- Lifts one corner of a toy quadcopter, turning anticlockwise seen from above. Datum: shaft axis, z 0 at the blades' mid-height, z up, mm.
- Shaft: plain, 0.8 across, with its tip at z +2.2. No gear between.
- The motor's housing ends at z −2.5.
- The next propeller's axis is 61.4 away. The cage comes within 35 of the shaft at blade height, and within 29 from z +4.7 up.
- Thrust: at least 21 g at full throttle with a half-charged battery, where the motor gives about 1.1 mN·m at 31,000 rpm.
- It must come off by hand for repair, and not slip or fly off in use.
- Indoor air; it may strike a bent cage strut.
- 200,000 a year.

Thrust from little torque asks for a large disc that still keeps well clear of its neighbours. At 48.5 mm across, the tips pass 13 mm from the next propeller, 11 mm from the cage's shell and about 7 mm from its nearest seam block.

Two blades twist from 30° at the root to 10° at the tip, since the tip moves fastest. They are widest about halfway out, 6.5 mm seen from above. Blades are 0.7 mm thick over the outer half with 5 % camber, and thicken to about 0.83 mm where they leave the hub (0.96 mm measured upright, as the program does, on a 30° slope). PA6 is stiff enough at that thickness, and tough if a blade strikes something. The edges keep a 0.3 mm land, which a mould can fill.

The hub is 3 mm across. Its bore is 0.9 mm with three flats, each 0.35 mm from the axis, which crush by 0.05 mm onto the shaft. That grips without glue and still pulls off. A cone at the bottom leads the shaft in. The estimated thrust is 23 g at half charge, still to be tested.

The part in build123d (millimetres):

```python
"""Propeller CCW."""

import functools
import math
from build123d import *

LEAD_IN = 0.3
HUB_D = 3
HUB_TOP = 2.2
HUB_BOTTOM = -2.1
HUB_BORE, HUB_GRIP = 0.9, 0.7  # three flats in the bore crush onto the 0.8 shaft
BLADE = [(0.9, 0.95, 30, 1.0), (2.5, 1.45, 30, 0.9), (5, 2.1, 28, 0.8), (9, 2.9, 22, 0.75), (13, 3.25, 17, 0.7),
         (18, 3.05, 13, 0.7), (21.5, 2.6, 11, 0.7), (23.3, 2.25, 10, 0.7), (24.2, 1.8, 10, 0.7)]
CAMBER = 0.05  # of the chord
BLADE_EDGE = 0.3  # a land at each edge


def tan(degrees):
    return math.tan(math.radians(degrees))


def turned(*points):
    """A profile of (radius, height) points revolved about z."""
    with BuildPart() as solid:
        with BuildSketch(Plane.XZ):
            Polygon(*points, align=None)
        revolve(axis=Axis.Z)
    return solid.part


def propeller(hand):
    """Two twisted, cambered blades on a hub. hand is 1 for anticlockwise from above, -1 for clockwise."""
    with BuildPart() as blade:
        for radius, half, angle, thick in BLADE:
            rise, edge, arch = hand * half * tan(angle), BLADE_EDGE / 2, 2 * half * CAMBER
            with BuildSketch(Plane.YZ.offset(radius)):
                with BuildLine():
                    back = Bezier((-half, edge - rise), (0, 2 * arch + thick - edge), (half, edge + rise))
                    face = Bezier((half, rise - edge), (0, 2 * arch - thick + edge), (-half, -rise - edge))
                    Line(back @ 1, face @ 0)
                    Line(face @ 1, back @ 0)
                make_face()
        loft()
    with BuildPart() as prop:
        add(turned((0, HUB_BOTTOM), (HUB_D / 2, HUB_BOTTOM), (HUB_D / 2, HUB_TOP), (0, HUB_TOP)).rotate(Axis.Z, 90))
        fillet(prop.faces().sort_by(Axis.Z)[-1].edges(), LEAD_IN)
        with PolarLocations(0, 2):
            add(blade.part)
        with BuildSketch(Plane.XY.offset(HUB_BOTTOM)):
            Circle(HUB_BORE / 2)
            RegularPolygon(HUB_GRIP / 2, 3, major_radius=False, mode=Mode.INTERSECT)
        extrude(amount=HUB_TOP - HUB_BOTTOM, mode=Mode.SUBTRACT)
        add(turned((0, HUB_BOTTOM), (HUB_BORE / 2 + LEAD_IN / 2, HUB_BOTTOM), (0, HUB_BOTTOM + 4 * LEAD_IN)), mode=Mode.SUBTRACT)
    return prop.part


@functools.cache
def make_propeller_ccw():
    return propeller(1)


result = make_propeller_ccw()
```
